A cable chain feeds a robot carriage from one end of its bed. This part is the first length of the tray in which the chain lies, and it holds the chain's fixed end.

y is measured from the bed's end, x from its centreline.

1. The chain is 100 mm wide and 50 mm high, and must not wander sideways.
2. Two cross members 80 mm wide carry the tray, centred at y = 300 and 1,150 mm. They have M5 threads on the centreline at y = 280, 320 and 1,130 mm.
3. The next length starts at y = 1,151 mm.
4. The chain's end bracket begins at y = 91 mm and has two M6 screws at x = ±25, y = 111 mm, with nuts below.
5. Chain and cables weigh about 10 kg/m where two runs lie above each other.
6. Hands touch the edges when cables are laid. 120 a year.

The load is light: the 190 mm that overhangs the first cross member carries only the lower run, about 1 kg. A folded channel in 2 mm DC01 is ample, and its two walls also guide the chain.

The channel is 112 mm wide outside and 108 mm inside, which leaves the chain 4 mm each side. Its walls are 60 mm high overall, so they stand 8 mm above the chain.

It runs from y = 70 to 1,150 mm, 1,080 mm in all. That puts the whole end bracket on the sheet and leaves a 1 mm gap to the next length, with both ends resting on the same cross member. The holes are 6.6 mm. For the M5 screws that gives 0.8 mm each way, to take up welding error in the cross members. The cut edges all round the sheet are broken by 0.3 mm. Square upper corners on the walls would leave four sharp 2 mm edges across the sheet where hands lay the cables, which misses point 6, so these corners are rounded to a 5 mm radius and broken by 0.3 mm like the rest. The rounding starts 55 mm up, 3 mm above the chain, so the walls still guide the chain over its full height. It also lays bare the next length's square corners, 1 mm away: that part's designer is asked to round them to 5 mm and break them by 0.3 mm too.

The part in build123d (millimetres):

```python
"""Near trough. The origin is on its underside at the middle of its length, 610 mm from the bed's end."""

import math
from collections import namedtuple
from itertools import accumulate
from build123d import *

Holes = namedtuple("Holes", "kind plane points d depth")
PITCH = {3: 0.5, 4: 0.7, 5: 0.8, 6: 1, 8: 1.25, 10: 1.5, 12: 1.75, 16: 2}
TAP_DRILL = {3: 2.5, 4: 3.3, 5: 4.2, 6: 5, 8: 6.8, 10: 8.5, 12: 10.2, 16: 14}
CLEAR = {3: 3.4, 4: 4.5, 5: 5.5, 6: 6.6, 8: 9, 10: 11, 12: 13.5, 16: 18}
LEAD_IN = 0.5
HAND_BREAK = 0.3
FACE_CORD = 1.5
GROOVE_W = 2


def grid(w, h, at=(0, 0)):
    return sorted({(at[0] + i * w / 2, at[1] + j * h / 2) for i in (-1, 1) for j in (-1, 1)})


def up(z):
    return Plane.XY.offset(z)


def under(points):
    """The same points as seen from below."""
    return [(x, -y) for x, y in points]


def cord(bore):
    """The thickness of a gland's O-ring."""
    return 1.5 if bore >= 100 else 1


def bevel(kind, bore):
    """The chamfer at a hole's mouth. That of a gland squeezes its O-ring by 18% and is filled to 80%."""
    return {"seat": LEAD_IN, "gland": 1.4 * cord(bore)}.get(kind, 0)


BED_L = 4000
SHEET_T, SHEET_R = 2, 2
FOOT_PITCH = 850
STATIONS = [FOOT_PITCH * k for k in range(-2, 3)]
CROSS_TOP = 194
TROUGH_W, TROUGH_H, TROUGH_SCREWS, TROUGH_END = 112, 60, 40, 1930
TROUGH_CORNER = 5  # radius of the walls' upper corners, where hands lay the cables
NEAR_TROUGH = (-TROUGH_END, -FOOT_PITCH)
DECK_Y = 2230
LINK = 62
LINK_H = 50
LINK_BEND = 36
LINKS_LYING = 50
LINKS_OVER = 10
CAMBER_RISE = 7
CAMBER_FALL = 2.5
CAMBER_SPAN = 2
CHAIN_Z, CHAIN_TAPS = CROSS_TOP + SHEET_T + LINK_H / 2, grid(50, 0, (0, 50))
CHAIN_END_Y = 350


def moved(points, at):
    return [(x + at[0], y + at[1]) for x, y in points]


def corners(points):
    """A closed outline (x, y, radius) as its corners: where each rounding starts, its middle and where it ends."""
    out = []
    for before, point, after in zip(points[-1:] + points[:-1], points, points[1:] + points[:1]):
        p = Vector(*point[:2])
        a, b = (Vector(*before[:2]) - p).normalized(), (Vector(*after[:2]) - p).normalized()
        if len(point) > 2:
            half = math.acos(a.dot(b)) / 2
            out.append((p + a * (point[2] / math.tan(half)), p + (a + b).normalized() * (point[2] / math.sin(half) - point[2]), p + b * (point[2] / math.tan(half))))
        else:
            out.append((p, None, p))
    return out


def outline(points):
    """The face inside an outline (x, y, radius)."""
    bends, edges = corners(points), []
    for (start, middle, end), after in zip(bends, bends[1:] + bends[:1]):
        edges += [Edge.make_three_point_arc(start, middle, end)] if middle else []
        edges += [Edge.make_line(end, after[0])] if (after[0] - end).length > 1e-6 else []
    face = Face(Wire(edges))
    return face if face.normal_at().Z > 0 else -face


def box(x0, x1, y0, y1, *r):
    return [(x0, y0, *r), (x1, y0, *r), (x1, y1, *r), (x0, y1, *r)]


def slab(points, plane, amount, mode=Mode.ADD):
    extrude(plane * outline(points), amount, dir=plane.z_dir, mode=mode)


def pierce(holes):
    for kind, plane, points, d, depth in holes:
        if kind == "slot":
            a, b = (Vector(*p) for p in points)
            along = Plane(plane.from_local_coords(a), plane.from_local_coords(b) - plane.from_local_coords(a), plane.z_dir)
            slab(box(-d / 2, (b - a).length + d / 2, -d / 2, d / 2, d / 2), along, -depth, Mode.SUBTRACT)
            continue
        r, c = d / 2, bevel(kind, d)
        mouth = [(0, 0), (r + c, 0), (r, -c)] if c else [(0, 0), (r, 0)]
        floor = [(TAP_DRILL[d] / 2, -depth), (TAP_DRILL[d] / 2, -depth - 2 * PITCH[d]), (0, -depth - 2 * PITCH[d])] if kind == "tap" else [(0, -depth)]
        profile = box(*((d + FACE_CORD + s * GROOVE_W) / 2 for s in (-1, 1)), -depth, 0) if kind == "groove" else [*mouth, (r, -depth), *floor]
        tool = Solid.revolve(Plane.XZ * outline(profile), 360, Axis.Z)
        add([plane * Pos(x, y) * tool for x, y in points], mode=Mode.SUBTRACT)


LINKS = LINKS_LYING + 180 // LINK_BEND + LINKS_OVER
CAMBERED = {LINKS - 2 * CAMBER_SPAN: -CAMBER_RISE, LINKS - CAMBER_SPAN: CAMBER_RISE + CAMBER_FALL, LINKS: -CAMBER_FALL}


def chain_bend(pin, rolled=0):
    first = LINKS_LYING + rolled
    return LINK_BEND * max(0, min(1, pin + 1 - first, first + 180 / LINK_BEND - pin)) + CAMBERED.get(pin, 0)


CHAIN = list(accumulate(range(1, LINKS + 1), lambda place, pin: place * Pos(0, LINK) * Rot(chain_bend(pin), 0, 0), initial=Pos(0, 0, CHAIN_Z)))
CHAIN_Y = DECK_Y + CHAIN_END_Y - CHAIN[-1].position.Y
CHAIN = [Pos(0, CHAIN_Y) * place for place in CHAIN]
TROUGH_PATH = [(-TROUGH_W / 2, TROUGH_H), (-TROUGH_W / 2, 0), (TROUGH_W / 2, 0), (TROUGH_W / 2, TROUGH_H)]
TROUGH_TAPS = [p for y in STATIONS for p in grid(0, TROUGH_SCREWS, (0, y))]
ANCHOR_TAPS = moved(under(CHAIN_TAPS), (0, CHAIN_Y - BED_L / 2))


def folded(path, t, r, length, holes, slots=(), edge=0, corner=0):
    """Sheet bent to the left along its outer line (x, z), and so long in y."""
    ways = [(Vector(*b) - Vector(*a)).normalized() for a, b in zip(path, path[1:])]
    lefts = [Vector(-w.Y, w.X) * t for w in ways]
    inner = [Vector(*p) + a + b for p, a, b in zip(path, [Vector(), *lefts], [*lefts, Vector()])]
    rounded = lambda line, radius: [(*tuple(p)[:2], radius) if 0 < k < len(line) - 1 else tuple(p)[:2] for k, p in enumerate(line)]
    with BuildPart() as part:
        slab(rounded(path, r + t) + rounded(inner, r)[::-1], Plane.XZ.offset(-length / 2), length)
        if corner:  # the highest ones; the chamfer below runs on round them
            fillet(part.edges().filter_by(Axis.X).group_by(Axis.Z)[-1], corner)
        if edge:
            tips = [part.faces().sort_by_distance((p.X, 0, p.Y))[0] for p in (inner[0] - lefts[0] / 2, inner[-1] - lefts[-1] / 2)]
            cut = [*part.faces().filter_by(Axis.Y), *tips]
            chamfer([e for face in cut for e in face.edges() if not math.isclose(e.length, t, abs_tol=1e-3)], edge)
        for slot in slots:
            slab(slot, Plane.YZ, -t, Mode.SUBTRACT)
        pierce(holes)
    return part.part


def trough(y0, y1):
    """The length and the holes of one length of the trough."""
    return y1 - y0, [Holes("drill", up(SHEET_T), [(x, y - (y0 + y1) / 2) for x, y in TROUGH_TAPS + ANCHOR_TAPS if y0 < y < y1], CLEAR[6], SHEET_T)]


result = folded(TROUGH_PATH, SHEET_T, SHEET_R, *trough(*NEAR_TROUGH), edge=HAND_BREAK, corner=TROUGH_CORNER)
```
